Job: join one end of a crane's bridge to its rail blocks and carry the travel drive. Twenty a year, indoors.

Datum: x from the rail's centre, y from the bridge's centre.
- Three blocks, 170 x 295, at y -500, 10 and 350; each has M16 threads at 142 x 110 and two 12 mm pins at x ±71.
- Bridge foot on top, y -650 to 480: M20 at x -160 (y -590, -330, 375, 440) and x 120 (y -590, -200, 110, 440); 16 mm dowels at (120, -430), (120, 270).
- Drive, 170 kg, at (-100, -850): base 240 x 380, nose 160 shifting 6 each way, M16 at ±80, ±160. It pushes 16.2 kN along y, 73 below this part.
- Lubricator: M8 at (-73, -694), (-69, -675).
- Cable bracket: M10 at (200, -655), (200, -585).
- M18 sensors: (105, -980), (140, -930), (175, -980), (210, -930).
- Steel-filled epoxy, 3 thick, is moulded in place between this part and the blocks, and between it and the drive's base.
- Bridge load: 76 kN down, up to 550 behind centre.

One flat plate can take every neighbour, so I use S355, 30 thick, laser-cut. The epoxy gives the blocks and the drive their true faces, so the plate needs no milling. The holes are drilled, tapped and reamed last, after any welding on the plate, so that heat cannot shift them.

The length follows the neighbours. The rear block ends at 350 + 147.5 = 497.5, so the plate ends at 500. The drive's base ends at -850 - 190 = -1,040, so the front edge is at -1,050. A width of 500 leaves 31 of steel outside the outermost sensor hole.

The drive overhangs the front block. Its push acts 73 + 15 = 88 from the plate's middle, 1.4 kN m, and its weight adds 0.4. On the 326 x 30 left beside the nose hole that is at most 37 MPa. The thickness also gives the M20 bolts a thread of 1.5 diameters, of which they use 1.25.

The nose hole is 174, which leaves 7 all round for the shift of 6. The blocks' pins are reamed through the plate, so they and not the screws take side force.

CAD program (CadQuery, mm):

```python
"""Right saddle."""

import math
import cadquery as cq

SIDES = (-1, 1)


def grid(xs, ys, at=(0, 0)):
    return [(at[0] + x, at[1] + y) for x in xs for y in ys]


def both(*sizes):
    return sorted(side * size for size in sizes for side in SIDES)


def row(pitch, count):
    return [(i - (count - 1) / 2) * pitch for i in range(count)]


CLEAR = {4: 4.5, 6: 6.6, 8: 9, 10: 11, 12: 13.5, 16: 17.5, 20: 22, 36: 39}  # ISO 273, medium
PLATE_R = 20
BEAM = 500
GUIDE_65_SCREW = 16
GUIDE_65_ALONG = 110
GUIDE_65_ACROSS = 142
BLOCK_PIN = 12
TRAVEL_MODULE = 4
TRAVEL_TEETH = 20
FELT_TEETH = 20
FELT_LEAN = 10
FELT_SCREWS = grid([78, 98], [0])
REDUCER_SPIGOT = 160
DRIVE_SLOTS = grid(both(160), both(80))
SENSOR_D = 18
BRIDGE_Y = -3350
SADDLE_W = 500
SADDLE_T = 30
SADDLE_REAR = 500
RIGHT_SADDLE_FRONT = -1050
SADDLE_BLOCKS = (-500, 10, 350)  # two of the three stand toward the overhung load
FOOT_BOLTS = grid([-160], [-590, -330, 375, 440]) + grid([120], [-590, -200, 110, 440])
FOOT_PINS = [(120, -430), (120, 270)]
DOWEL_D = 16
TRAVEL_PINION = (-100, -850)  # from the right rail and the bridge's middle
RUNWAY_SENSORS = [(105, -980), (140, -930), (175, -980), (210, -930)]  # front end, rear end, slow-down, clear bay
LINK = 125
RUNWAY_LINKS = (48, 4)
TRAY_L = 1730
CHAIN_FIX = TRAY_L / 2 - 200
RUNWAY_TRAYS = row(TRAY_L, 6)
RUNWAY_BEND_Y = RUNWAY_TRAYS[3] + CHAIN_FIX - (RUNWAY_LINKS[0] - 0.5) * LINK
BRACKET_SCREW_IN = 50
SADDLE_BRACKET_SCREWS = grid(both(35), [BRACKET_SCREW_IN])
SADDLE_BRACKET_Y = RUNWAY_BEND_Y + (RUNWAY_LINKS[1] - 0.5) * LINK

NOSE_HOLE = REDUCER_SPIGOT + 14  # room to shift a drive
SADDLE_BLOCK_SCREWS = [
    p for y in SADDLE_BLOCKS for p in grid(both(GUIDE_65_ACROSS / 2), both(GUIDE_65_ALONG / 2), (0, y))
]
SADDLE_BLOCK_PINS = grid(both(GUIDE_65_ACROSS / 2), SADDLE_BLOCKS)
SADDLE_DRIVE_SCREWS = [(TRAVEL_PINION[0] + y, TRAVEL_PINION[1] + x) for x, y in DRIVE_SLOTS]
SADDLE_CHAIN_SCREWS = [(BEAM / 2 - y, SADDLE_BRACKET_Y - BRIDGE_Y + x) for x, y in SADDLE_BRACKET_SCREWS]


def felt_screws():
    """From the pinion's axis, with +y toward the rack."""
    reach = (TRAVEL_TEETH + FELT_TEETH) * TRAVEL_MODULE / 2
    c, s = math.cos(math.radians(-FELT_LEAN)), math.sin(math.radians(-FELT_LEAN))
    return [((reach + x) * c - y * s, (reach + x) * s + y * c) for x, y in FELT_SCREWS]


SADDLE_FELT_SCREWS = [(TRAVEL_PINION[0] - y, TRAVEL_PINION[1] + x) for x, y in felt_screws()]


def make_right_saddle():
    return (
        cq.Workplane("XY", origin=(0, RIGHT_SADDLE_FRONT, 0))
        .box(SADDLE_W, SADDLE_REAR - RIGHT_SADDLE_FRONT, SADDLE_T, centered=(True, False, False))
        .edges("|Z").fillet(PLATE_R)
        .faces(">Z").workplane(origin=(0, 0, SADDLE_T))
        .pushPoints(SADDLE_BLOCK_SCREWS).hole(CLEAR[GUIDE_65_SCREW])
        .pushPoints(SADDLE_BLOCK_PINS).hole(BLOCK_PIN)
        .pushPoints(FOOT_BOLTS).hole(20)
        .pushPoints(FOOT_PINS).hole(DOWEL_D)
        .pushPoints([TRAVEL_PINION]).hole(NOSE_HOLE)
        .pushPoints(SADDLE_DRIVE_SCREWS).hole(16)
        .pushPoints(SADDLE_CHAIN_SCREWS).hole(10)
        .pushPoints(SADDLE_FELT_SCREWS).hole(8)
        .pushPoints(RUNWAY_SENSORS).hole(SENSOR_D)
    )


result = make_right_saddle()
```
